A vacuum interrupter is a ceramic tube with a metal closure at each end. One part is to serve both ends. Distances count from its outer face.

- Ceramic: 80 mm outside, 68 mm inside; its metallised end face lies at 12 mm.
- Upper end: a copper stem, 31.9 mm across, passes through the middle. Its 36 mm collar bears on the inner face, at 1.5 mm.
- Lower end: a steel ring with a spigot 31.9 mm across and 1.5 mm long enters from outside. A bellows, 33 mm inside and 43 mm outside, stands on the inner face.
- All joints must stay tight for life, with less than 0.01 Pa inside. Air presses on the closure with up to 0.1 N/mm² × π/4 × 76² = 450 N.
- The whole interrupter passes through a vacuum furnace at brazing heat. Steel then shrinks more than ceramic.
- Quantity: 3,600 a year.

Joining steel to ceramic is the hard part of this closure. On cooling from the furnace the steel shrinks more, and a stiff flange would crack the ceramic or tear the joint.

So the cap is a shallow cup whose 1.5 mm wall meets the ceramic edge-on. At 76 mm across, the edge lands inside the 68 to 80 mm end face, 2 mm from its outer rim. About 7.5 mm of straight wall lie between bend and ceramic, and can give a little.

The 32 mm hole leaves 0.05 mm a side for braze round both the stem and the ring's spigot. One drawing tool therefore makes both ends, 3,600 caps a year, which is enough to pay for it. The flat floor seats the stem's collar at one end and the bellows at the other.

The steel is 304L. Its low carbon keeps it from losing corrosion resistance at brazing heat.

The part in CadQuery (millimetres):

```python
"""End cap."""

import cadquery as cq

STEM_HEAD = 32
END_CAP_D, END_CAP_H, END_CAP_T = 76, 12, 1.5
CUP_R = 3


def cup(d, height, t, hole):
    return (
        cq.Workplane("XY")
        .circle(d / 2)
        .extrude(height)
        .edges("<Z")
        .fillet(CUP_R + t)
        .faces(">Z")
        .shell(-t)
        .faces("<Z")
        .workplane(origin=(0, 0, 0))
        .hole(hole)
    )


result = cup(END_CAP_D, END_CAP_H, END_CAP_T, STEM_HEAD)
```
